- The top handle of a cabin suitcase. It folds flat and swings up to be gripped.
- Datum: the middle of its pivot axis, which lies 7 mm above the case's top wall.
- It turns in two blind bores, 8.3 mm across and 9 mm deep, whose mouths face each other at x ±64.4 mm. The bores are in two separate lugs, which are pushed onto the pivots from the sides and then screwed to the case.
- It must stop by itself when upright, at 90°.
- Folded: no more than 20 mm above the wall.
- Raised: an opening of at least 90 × 30 mm for the fingers.
- Lifts 50 N, many times a day, in a bare hand.
- 20 a year.

A one-piece bail with its own pivots needs no pins, and nylon powder printing makes it without a mould. The section is 14 mm thick, so the folded handle lies on the wall and stands 14 mm high.

The legs are 12 mm wide inside an overall 128 mm, which leaves 104 mm for the fingers. The grip starts 28 mm from the pivot, or 35 mm above the wall when raised. Edges of 3.5 mm radius suit the hand.

Lifting 50 N at mid-grip gives at most 50 × 146 / 4 = 1,825 N mm, if the trunnions bear at their tips, or about 4.6 MPa in the grip. The 8 mm trunnions reach 8.6 mm into their bores.

The heel of each leg makes the stop. One corner is rounded to 9 mm so that it can roll past the wall. The other stays square and lands on the wall at 90°.

The model, in CadQuery:

```python
"""Carry handle. A bail on two trunnions along x, drawn folded; its legs lie on the shell, and their square heels stop it upright."""

import math

import cadquery as cq

HANDLE_L = 128
HANDLE_T = 14
HANDLE_LEG = 12
HANDLE_REACH = 28
TRUNNION_D = 8
TRUNNION_L = 9

half = HANDLE_T / 2
opening = (
    cq.Workplane("XY", origin=(0, -half, 0))
    .box(HANDLE_L - 2 * HANDLE_LEG, HANDLE_REACH + half, HANDLE_T, centered=(True, False, True))
    .edges("|Z and >Y")
    .fillet(6)
)
bail = (
    cq.Workplane("XY", origin=(0, -half, 0))
    .box(HANDLE_L, HANDLE_REACH + 3 * half, HANDLE_T, centered=(True, False, True))
    .edges("|Z and >Y")
    .fillet(18)
    .cut(opening)
    .faces("|Z")
    .edges("not <Y")
    .fillet(3.5)
)

arc_mid = 2 - (half + 2) / math.sqrt(2)
heel = (
    cq.Workplane("YZ")
    .moveTo(-half, 2)
    .lineTo(-half, -half)
    .lineTo(2, -half)
    .threePointArc((arc_mid, arc_mid), (-half, 2))
    .close()
    .extrude(HANDLE_L / 2, both=True)
)

trunnion = (
    cq.Workplane("YZ")
    .workplane(offset=(HANDLE_L - HANDLE_LEG) / 2)
    .circle(TRUNNION_D / 2)
    .extrude(HANDLE_LEG / 2 + TRUNNION_L)
    .faces(">X")
    .chamfer(0.5)
)

result = bail.cut(heel).union(trunnion).union(trunnion.mirror("YZ"))
```
